This link joins a robot's upper arm to its forearm. Origin: elbow axis at the middle plane; x forward, z up, mm.

- Upper arm: fork faces 51.5 out on each side. On the +y one, a reducer's output face at 47 out, 70 across, with twelve M3 on a 62 circle, driven from inside the elbow. On the other, a bearing 55 x 72 x 9, outer face 49.5 out.
- Forearm: starts at x = 86.5. Its reducer's axis is at z = 25; 84 flange seated at x = 74, 64 body behind it, twelve M3 on a 74 circle.
- Motor: 40 square, axis 44 below that reducer's and 7 toward the elbow reducer's side, inserted from behind; plate front at x = 33.5, four M3 on 18 x 50. Its belt, at x = 39.5, needs access.
- Rear cap: seals at x = -44, four M3 at y = ±41, z = -47 and 64.

A cable bundle passes from the bearing to the forearm's axis. Peak torque is 74 N m. Yearly need: 300.

The elbow has to hold two drives at right angles and leave room for cables, so it is a box that is open at the back. That suits a sand casting in A356: the core leaves through the opening, which the cap later closes. The flanks are 98 mm apart with 5 mm walls, and draft runs from the middle plane.

Low round bosses bring the sides to 50 mm out at the axis, 1.5 mm short of the fork. The reducer's side has a 70 mm pilot and a 7 mm floor under the screws. The bearing's side opens to 69.5 mm behind its seat, so a long key reaches the twelve screws on their 62 mm circle straight across the box before the bearing goes in.

A 7 mm rib inside carries the motor's plate. The lower front corner is cut off at 45 degrees, with a 27 x 20 mm opening to the belt. Gussets in the rear corners take the cap's threads.

CAD program (CadQuery, mm):

```python
"""Elbow."""

import math
import cadquery as cq

J4_RISE = 25  # J3 to the line of J4
NEAR, FAR = -1, 1  # the two sides of the arm
DRAFT = 1.2  # castings part in the middle plane; the foundry heat treats them to T6
SLOPE = math.tan(math.radians(DRAFT))
STOCK = 2  # on cast faces that are machined
PRINT = 22  # length of a core print
LEAD = 0.5  # lead-in chamfer
TIGHT = 0.02
MARK_D, MARK_DEPTH, MARK_BACK = 3, 1.2, 3.5  # two dimples face each other across a joint at its zero, this far from the gap
PITCH = {2.5: 0.45, 3: 0.5, 4: 0.7, 5: 0.8, 8: 1.25, 10: 1.5, 12: 1.75}
CLEAR = {2.5: 2.9, 3: 3.4, 4: 4.5, 5: 5.5}
POINT, MARK_POINT = math.tan(math.radians(20)), math.tan(math.radians(31))  # of a 140 and of a 118 degree drill, per mm of radius
HOLLOW_17_OD, HOLLOW_17_PCD, HOLLOW_17_BODY = 84, 74, 64
HAT_20_OUT, HAT_20_PROUD, HAT_20_OUT_PCD, HAT_20_SEAT = 70, 10.5, 62, 57.5  # seat: out, where its ring lies on the cheek
BELT_PITCH = 5
J4_BELT_DRIVEN, J4_BELT_DRIVER, J4_BELT_TEETH = 27, 17, 40
J3_BEARING = (55, 72, 9)
LOOP_CLIP_SCREW = 14
PLATE_40_CORNERS, PLATE_40_SLOTS, PLATE_40_THICK = [(22, 20), (14, 29)], (9, 25), 3  # one quarter of the outline; middle of a slot
SLIDE = 2  # each way, to tighten a belt
ARM_TOP_R = 54
ELBOW_OUT, ELBOW_EDGE, ELBOW_FRONT, ELBOW_BACK = 49, 7, 85.5, -44
ELBOW_HUB_OUT, ELBOW_HUB_R, ELBOW_HUB_BLEND = 50, 54, 8  # a low boss round J3
CHIN = ((31.5, -55), (63.5, -23))
ELBOW_SIDE = [(*CHIN[0], 9), (*CHIN[1], 8), (110, -22.5, 10), (110, 72, 10), (-46, 74, 10), (-82, 12, 90), (-76, -55, 28)]
ELBOW_ROOM = [(-75, -50, 3), (30, -50, 5), (66, -14, 3), (66, 67, 4), (-75, 68, 3)]
ELBOW_ROOM_Y, ELBOW_GUSSET, ELBOW_BOSS_R, ELBOW_BOSS_OUT, ELBOW_PAD = 44, 13, 41, 38, 40
CHIN_PLATE = (43, 35)
CHIN_PLATE_Y = -19.5
CHIN_SCREWS = (36, 28)
CHIN_OPENING = (27, 20)
CAP_SCREWS = [(y, z) for y in (-41, 41) for z in (-47, 64)]
J4_SEAT = 74
J4_MOTOR_X = 30.5
J4_MOTOR_Y = 7
RIB_T = 7
ELBOW_EARTH = (-31, -25)
ELBOW_CLIP, ELBOW_POST_X, ELBOW_POST = (4, 46), 9, 13


def side(y):
    """The sketch plane at y whose axes are x and z."""
    return cq.Plane((0, y, 0), (1, 0, 0), (0, -1, 0))


def flank(way, out, at=(0, 0)):
    """The face on one side of a link, looking outward, with its origin at (x, z)."""
    return cq.Plane((at[0], way * out, at[1]), (1, 0, 0), (0, way, 0))


def end(way, x, at=(0, 0)):
    """A face square to x that looks the given way, with its origin at (y, z) and z upward."""
    return cq.Plane((x, *at), (0, way, 0), (way, 0, 0))


def lifted(face, by):
    """The face, moved along its normal."""
    return cq.Plane(face.origin + face.zDir * by, face.xDir, face.zDir)


def polar(r, angle, at=(0, 0)):
    return at[0] + r * math.cos(math.radians(angle)), at[1] + r * math.sin(math.radians(angle))


def ring(pcd, count, start=0):
    return [polar(pcd / 2, start + 360 * k / count) for k in range(count)]


def grid(width, height, at=(0, 0)):
    return [(at[0] + i * width / 2, at[1] + j * height / 2) for i, j in ((-1, -1), (1, -1), (1, 1), (-1, 1))]


def corners(points):
    """The circles (x, y, r) that round an anticlockwise polygon of (x, y, r); hollow corners get a negative r."""
    circles = []
    for a, (x, y, r), b in zip(points[-1:] + points[:-1], points, points[1:] + points[:1]):
        u = cq.Vector(a[0] - x, a[1] - y).normalized()
        v = cq.Vector(b[0] - x, b[1] - y).normalized()
        centre = cq.Vector(x, y) + (u + v) * (r / u.cross(v).Length)
        circles.append((centre.x, centre.y, math.copysign(r, v.cross(u).z)))
    return circles


def oblong(x0, x1, y0, y1, r=3):
    return corners([(x0, y0, r), (x1, y0, r), (x1, y1, r), (x0, y1, r)])


def centred(size, r=3, at=(0, 0)):
    return corners([(x, y, r) for x, y in grid(*size, at)])


def tangents(circles, inset=0):
    """The straight runs of a band that is laid anticlockwise round the circles."""
    rounds = [(cq.Vector(x, y), r - inset) for x, y, r in circles]
    runs = []
    for (a, ra), (b, rb) in zip(rounds, rounds[1:] + rounds[:1]):
        turn = math.atan2((b - a).y, (b - a).x) - math.acos((ra - rb) / (b - a).Length)
        out = cq.Vector(math.cos(turn), math.sin(turn))
        runs.append((a + out * ra, b + out * rb))
    return runs


def outline(face, shape, inset=0):
    """That band, drawn on a face."""
    runs = tangents(shape, inset)
    band = cq.Workplane(face).moveTo(runs[0][0].x, runs[0][0].y)
    for (_, q), (s, _) in zip(runs, runs[1:] + runs[:1]):
        band = band.lineTo(q.x, q.y).tangentArcPoint((s.x, s.y), relative=False)
    return band.close()


def slab(shape, out, inset=0, edge=0):
    """A side outline carried to both sides, drafted from the middle plane."""
    wires = [outline(side(y), shape, inset - SLOPE * (out - abs(y))).val() for y in (-out, 0, out)]
    body = cq.Workplane(obj=cq.Solid.makeLoft(wires, True))
    return body.faces("<Y or >Y").edges().fillet(edge) if edge else body


def peg(at, r, root, tip):
    """A round boss or core along y, r at its tip."""
    length = abs(tip - root)
    way = math.copysign(1, tip - root)
    cone = cq.Solid.makeCone(r + SLOPE * length, r, length, cq.Vector(at[0], root, at[1]), cq.Vector(0, way, 0))
    return cq.Workplane(obj=cone)


def block(x0, x1, y0, y1, z0, z1):
    return cq.Workplane("XY").box(x1 - x0, y1 - y0, z1 - z0, centered=False).translate((x0, y0, z0))


def prism(face, shape, depth):
    """An outline on a face, carried into it."""
    return outline(face, shape).extrude(-depth)


def turned(profile, on):
    """A profile of (r, z), turned about the normal of a face."""
    sketch = cq.Plane(on.origin, on.xDir, on.yDir * -1)
    return cq.Workplane(sketch).polyline(profile).close().revolve(360, (0, 0, 0), (0, 1, 0))


def holes(face, spots, profile):
    tools = [turned(profile, cq.Plane(face.toWorldCoords(spot), face.xDir, face.zDir)).val() for spot in spots]
    return cq.Workplane(obj=cq.Compound.makeCompound(tools))


def drilled(face, spots, d, depth, point=POINT):
    r = d / 2
    return holes(face, spots, [(0, 0), (r, 0), (r, -depth), (0, -depth - point * r)])


def tapped(face, spots, d, depth):
    r, core, deep = d / 2, round(d - PITCH[d], 2) / 2, depth + 2 * PITCH[d]
    return holes(face, spots, [(0, 0), (r, 0), (r, -depth), (core, -depth), (core, -deep), (0, -deep - POINT * core)])


def bored(face, steps):
    """A stepped bore of (diameter, depth, lead)."""
    profile, top = [(0, 3 * STOCK), (steps[0][0] / 2 + steps[0][2], 3 * STOCK)], 0
    for d, depth, lead in steps:
        profile += [(d / 2 + lead, -top), (d / 2, -top - lead)] if lead else [(d / 2, -top)]
        profile.append((d / 2, -depth))
        top = depth
    return turned([*profile, (0, -top)], face)


def zero_mark(out, at):
    """A dimple in the far side's skin."""
    return drilled(flank(FAR, out + 1, at), [(0, 0)], MARK_D, 1 + MARK_DEPTH, MARK_POINT)


def pitch_r(teeth):
    return teeth * BELT_PITCH / (2 * math.pi)


def centres(driven, driver, teeth):
    """Distance between the pulleys at which the belt is taut."""
    free, step = BELT_PITCH * (teeth - (driven + driver) / 2), pitch_r(driven) - pitch_r(driver)
    return (free + math.sqrt(free ** 2 - 8 * step ** 2)) / 4


J4_CENTRES = centres(J4_BELT_DRIVEN, J4_BELT_DRIVER, J4_BELT_TEETH)
J4_MOTOR = (J4_MOTOR_Y, J4_RISE - math.sqrt(J4_CENTRES ** 2 - J4_MOTOR_Y ** 2))
J4_MOUNT = cq.Plane((J4_MOTOR_X + PLATE_40_THICK, *J4_MOTOR), (0, 0, 1), (1, 0, 0))


def plate_seat(quarter, room):
    """The outline of the seat on which a motor plate slides."""
    (a, b), (c, d) = [(x + room + SLIDE, y + room) for x, y in quarter]
    return corners([(x, y, 8.5) for x, y in [(a, b), (c, d), (-c, d), (-a, b), (-a, -b), (-c, -d), (c, -d), (a, -b)]])


J3_OUTPUT = HAT_20_SEAT - HAT_20_PROUD
J3_PILOT = bored(flank(FAR, ELBOW_HUB_OUT), [(HAT_20_OUT, ELBOW_HUB_OUT - J3_OUTPUT, LEAD)])
J3_OUTPUT_HOLES = drilled(flank(FAR, J3_OUTPUT), ring(HAT_20_OUT_PCD, 12), CLEAR[3], J3_OUTPUT - ELBOW_PAD + 3)
J3_BEARING_CORED, J3_BEARING_SHOULDER = J3_BEARING[1] - 6, J3_BEARING[1] - 2.5
J3_BEARING_BORE = bored(
    flank(NEAR, ELBOW_HUB_OUT),
    [(J3_BEARING[1] - TIGHT, J3_BEARING[2] + 0.5, LEAD), (J3_BEARING_SHOULDER, ELBOW_HUB_OUT - ELBOW_BOSS_OUT + 2, 0)],
)
J4_CORED = HOLLOW_17_BODY - 2 * STOCK
J4_BORE = bored(
    end(1, ELBOW_FRONT, (0, J4_RISE)),
    [(HOLLOW_17_OD + 1, ELBOW_FRONT - J4_SEAT, LEAD), (HOLLOW_17_BODY, ELBOW_FRONT - 64, 1)],
)
J4_FLANGE_HOLES = tapped(end(1, J4_SEAT, (0, J4_RISE)), ring(HOLLOW_17_PCD, 12, 15), 3, 9.1)
J4_MOTOR_HOLES = tapped(
    cq.Plane(J4_MOUNT.origin, J4_MOUNT.xDir, J4_MOUNT.zDir * -1),
    grid(2 * PLATE_40_SLOTS[0], 2 * PLATE_40_SLOTS[1]),
    3,
    RIB_T + 1.1,
)
RIB_BACK = J4_MOTOR_X + PLATE_40_THICK - STOCK
ELBOW_EARTH_HOLE = tapped(end(-1, RIB_BACK, ELBOW_EARTH), [(0, 0)], 4, STOCK + RIB_T + 1.5)
CAP_HOLES = tapped(end(-1, ELBOW_BACK), CAP_SCREWS, 3, 7)
CHIN_FACE = lifted(
    cq.Plane(((CHIN[0][0] + CHIN[1][0]) / 2, CHIN_PLATE_Y, (CHIN[0][1] + CHIN[1][1]) / 2), (0, 1, 0), (1, 0, -1)), -0.3
)
CHIN_HOLES = tapped(CHIN_FACE, grid(*CHIN_SCREWS), 2.5, 5.5)
CHIN_SEAT = centred([size + 1 for size in CHIN_PLATE], 4)
ELBOW_CLIP_SCREW = polar(LOOP_CLIP_SCREW, 90, ELBOW_CLIP)
ELBOW_CLIP_HOLE = tapped(end(-1, ELBOW_POST_X, ELBOW_CLIP_SCREW), [(0, 0)], 5, 8)
J3_MARK = zero_mark(ELBOW_HUB_OUT - 0.5, (0, ARM_TOP_R + MARK_BACK))
J4_MARK = zero_mark(ELBOW_OUT, (ELBOW_FRONT - MARK_BACK, J4_RISE))


def elbow_outside():
    skin = slab(corners(ELBOW_SIDE), ELBOW_OUT, edge=ELBOW_EDGE)
    rise = ELBOW_HUB_OUT - ELBOW_OUT
    half = [(ELBOW_HUB_R + 2 * ELBOW_HUB_BLEND, ELBOW_OUT - rise), (ELBOW_HUB_R, ELBOW_HUB_OUT), (0, ELBOW_HUB_OUT)]
    near, far = (peg((0, 0), ELBOW_HUB_R - LEAD, 0, way * (ELBOW_HUB_OUT + STOCK)) for way in (NEAR, FAR))
    stock = near.union(far).intersect(slab(corners(ELBOW_SIDE), ELBOW_HUB_OUT + 2 * STOCK, ELBOW_EDGE - 1))
    hub = turned([*((r, -out) for r, out in half[::-1]), *half], flank(FAR, 0)).intersect(
        slab(corners(ELBOW_SIDE), ELBOW_HUB_OUT + 0.2, 0.3, ELBOW_EDGE)
    )
    return (
        hub.add(skin)
        .add(stock)
        .combine()
        .intersect(slab(oblong(ELBOW_BACK - 1.5, ELBOW_FRONT + 1.5, -90, 90), ELBOW_HUB_OUT + STOCK + 1))
    )


def elbow_section():
    """The room's section as y and z, with a gusset in each corner for the cap's screws."""
    y, low, high, g = ELBOW_ROOM_Y, ELBOW_ROOM[0][1] - 1.5, ELBOW_ROOM[3][1] + 1.5, ELBOW_GUSSET + 1.5
    right = [(y - g, low, 3), (y, low + g, 3), (y, high - g - 2, 3), (y - g - 2, high, 3)]
    return corners(right + [(-a, b, r) for a, b, r in right[::-1]])


def elbow_hollow():
    y, z = J4_MOTOR
    window = [(y - 20, z - 22, 4), (y + 20, z - 22, 4), (y + 20, 30, 4), (y - 35, 30, 4), (y - 20, z + 5, 12)]  # it leans with the belt
    rib = block(RIB_BACK, RIB_BACK + STOCK + RIB_T, -50, 50, -60, z + 14).cut(
        prism(end(1, RIB_BACK + 20), corners(window), 40)
    )
    post = prism(
        end(-1, ELBOW_POST_X),
        centred((ELBOW_POST, 2 * ELBOW_POST), 4, (-ELBOW_CLIP_SCREW[0], ELBOW_CLIP_SCREW[1] + ELBOW_POST / 2)),
        ELBOW_POST,
    )
    small, large = J4_CORED / 2, HOLLOW_17_OD / 2 - 1.5
    j4_core = turned(
        [
            (0, 55),
            (small, 55),
            (small, J4_SEAT + STOCK),
            (large - 2, J4_SEAT + STOCK),
            (large, J4_SEAT + STOCK + 2),
            (large, ELBOW_FRONT + PRINT),
            (0, ELBOW_FRONT + PRINT + 4),
        ],
        end(1, 0, (0, J4_RISE)),
    )
    return (
        slab(corners(ELBOW_ROOM), ELBOW_ROOM_Y + 1)
        .intersect(prism(end(-1, -90), elbow_section(), 170))
        .cut(peg((0, 0), ELBOW_BOSS_R, FAR * ELBOW_OUT, FAR * ELBOW_BOSS_OUT))
        .cut(peg((0, 0), ELBOW_BOSS_R, NEAR * ELBOW_OUT, NEAR * (ELBOW_BOSS_OUT - 0.5)))
        .cut(rib)
        .cut(post)
        .union(peg((0, 0), J3_BEARING_CORED / 2 - 0.7, -30, -ELBOW_OUT - PRINT))
        .union(j4_core)
    )


elbow = (
    elbow_outside()
    .cut(elbow_hollow())
    .intersect(block(ELBOW_BACK, ELBOW_FRONT, -ELBOW_HUB_OUT, ELBOW_HUB_OUT, -90, 90))
    .cut(cq.Workplane(flank(NEAR, -ELBOW_PAD)).circle(J3_BEARING_SHOULDER / 2 - 0.3).extrude(2 * ELBOW_PAD))
    .cut(prism(J4_MOUNT, plate_seat(PLATE_40_CORNERS, 0.5), 2 * STOCK))
    .cut(prism(lifted(CHIN_FACE, 3), CHIN_SEAT, 3))
    .cut(prism(CHIN_FACE, centred(CHIN_OPENING, 5), 6))
)

for tool in (
    J3_PILOT,
    J3_BEARING_BORE,
    J4_BORE,
    J3_OUTPUT_HOLES,
    J4_FLANGE_HOLES,
    J4_MOTOR_HOLES,
    ELBOW_EARTH_HOLE,
    ELBOW_CLIP_HOLE,
    CAP_HOLES,
    CHIN_HOLES,
    J3_MARK,
    J4_MARK,
):
    elbow = elbow.cut(tool)

result = elbow
```
